This cover closes the right side of a robot's pelvis round the hip's roll drive.

- Datum: x = 0 is the pelvis's middle, y forward, z = 0 the roll axis, which runs fore and aft at x = 59.
- Front and rear plates have their inner faces at y = 56 and -107. Their outline is a radius of 60 round the roll axis and 22 round (x, z) = (46, 68), joined by tangents. The cover continues it.
- A side plate at x = 58 has M3 threads at (y, z) = (-80, 64) and (-44, 76).
- The drive is 96 across, and its cap, 95.5 across, ends at y = -7.5 with a 2 mm chamfer.
- The hip housing, an upright cylinder 124 across with its axis at y = 0, 114 from the roll axis, swings past from 40 degrees inward to 50 outward. With the leg upright its top is at z = 42, and the near edge of the cap on it, 123.6 across, at z = 43.1.
- The leg's cable leaves sideways between y = -14 and 34, below z = 34.
- The waist's pitch axis runs across at (y, z) = (22, 106). On the left, where this cover's mirror image goes, a sensor 40 across on that axis stands 6.5 mm proud of the side plate.
- Soot, drips, knocks. Two a year.

The difficulty is the narrow space between the drive and the swinging hip housing. A cylinder swung round an axis sweeps a ring, so I hollow the cover's side by a ring of 63.5 mm section radius. That keeps 1.5 mm between the ring's surface and the housing at every roll angle.

The flat wall that closes the hollow against the side plate has less room. At 50 degrees outward the housing's top edge comes to x = 60.3 and its cap to 59.5: a flat wall of 1.6 mm reaches x = 59.6, and the cap would rub on it by 0.1 mm. Between y = -35 and 35 this flat wall is therefore thinned from outside to 0.8 mm, which leaves 0.7 mm to the cap. Beyond that the cap's round edge keeps over 1 mm from the full wall. The side plate backs most of it, but has holes 24 across behind it, and the left side plate is open there, 111 across round the waist's axis. Where nothing backs it, the thinned wall is the cover's weak spot for a knock.

Elsewhere the wall is 1.6 mm, so about 1.8 mm remains to the drive's cap; a 2.5 mm wall would leave half of that. Such a double-curved thin shell suits laser-sintered PA12, and two a year would never repay a mould. It is painted silver.

The outside carries on the plates' outline and stops 0.5 mm short of each plate. Both ends are open, as the plates close them. A notch 48 mm wide, open at the bottom, lets the leg's cable through. A post 11 across reaches in to the side plate and takes the rear M3 screw. The front one lies in the hollow and goes straight through the flat wall there; its head clears the housing by over 4 mm.

The part in CadQuery (millimetres):

```python
"""Right pelvis cover. Lies round the hip's roll drive, flush with the plates, and is hollowed where the yaw housing swings round it."""

import math
import cadquery as cq

CLEAR = 3.4  # ISO 273 medium
HEAD = 5.5  # ISO 4762


def polar(r, angle, centre=(0, 0)):
    return centre[0] + r * math.cos(math.radians(angle)), centre[1] + r * math.sin(math.radians(angle))


FAR = 400  # a cut that runs right through
ROLL_X = 59
YAW_X = 114
WAIST_AT = (22, 106)
PELVIS_REAR = -107
PELVIS_FRONT = 56
DECK_Z = 90
CHEEK_X = 58
PELVIS_COVER_SCREWS = [(-80, 64), (-44, 76)]
PELVIS_LOBE, PELVIS_CREST = (ROLL_X, 0, 60), (46, DECK_Z - 22, 22)

HIP_TUBE = 124
THIN_T, THIN_Y = 0.8, 35  # the flat wall is this thin, this far to either side, where the hip's cap passes when it rolls fully out

wall = 1.6


def pelvis_side(inset):
    """The pelvis outboard of the cheek, its outline drawn in by the inset and its ends and flat side moved out by it."""
    (u, v, r), (p, q, s) = PELVIS_LOBE, PELVIS_CREST
    out = math.degrees(math.atan2(q - v, p - u) - math.acos((r - s) / math.hypot(p - u, q - v)))
    r, s = r - inset, s - inset
    x = CHEEK_X - inset
    top = math.degrees(math.acos((x - p) / s))
    return (
        cq.Workplane("XZ", origin=(0, PELVIS_FRONT - 0.5 + inset, 0))
        .moveTo(x, v - r)
        .lineTo(u, v - r)
        .threePointArc(polar(r, (out - 90) / 2, (u, v)), polar(r, out, (u, v)))
        .lineTo(*polar(s, out, (p, q)))
        .threePointArc(polar(s, (out + top) / 2, (p, q)), polar(s, top, (p, q)))
        .close()
        .extrude(PELVIS_FRONT - PELVIS_REAR - 1 + 2 * inset)
    )


def form(t):
    ring = cq.Solid.makeTorus(YAW_X, HIP_TUBE / 2 + 1.5 + t)
    ring = ring.moved(cq.Location(cq.Plane((ROLL_X, 0, 0), (-1, 0, 0), (0, 1, 0))))
    thin = (
        cq.Workplane("YZ", origin=(CHEEK_X + THIN_T - t, 0, 0))
        .center(0, FAR / 2)
        .rect(2 * THIN_Y, FAR)
        .extrude(FAR)
    )
    room = (
        cq.Workplane("YZ", origin=(CHEEK_X + wall - t, 0, 0))
        .rect(2 * FAR, 2 * FAR)
        .extrude(FAR)
        .union(thin)
    )
    return pelvis_side(t).cut(cq.Workplane(obj=ring).intersect(room))


cheek = cq.Workplane("YZ", origin=(CHEEK_X, 0, 0))
bosses = cheek.pushPoints(PELVIS_COVER_SCREWS).circle(11 / 2).extrude(60)
cover = form(0).cut(form(wall).cut(bosses))

# cable way
cable_way = (
    cq.Workplane("YZ")
    .center((-14 + 34) / 2, (34 - FAR) / 2)
    .rect(34 + 14, 34 + FAR)
    .extrude(FAR)
    .edges("|X")
    .fillet(8)
)
cover = cover.cut(cable_way)

# room for the waist's sensor, which the mirrored left cover needs
cover = cover.cut(cq.Workplane("YZ").pushPoints([WAIST_AT]).circle(50 / 2).extrude(FAR))

# Clearance holes, counterbored
cover = cover.cut(cheek.pushPoints(PELVIS_COVER_SCREWS).circle(CLEAR / 2).extrude(wall))
wells = (
    cq.Workplane("YZ", origin=(CHEEK_X + wall, 0, 0))
    .pushPoints(PELVIS_COVER_SCREWS)
    .circle((HEAD + 0.8) / 2)
    .extrude(60)
)
cover = cover.cut(wells)

result = cover
```
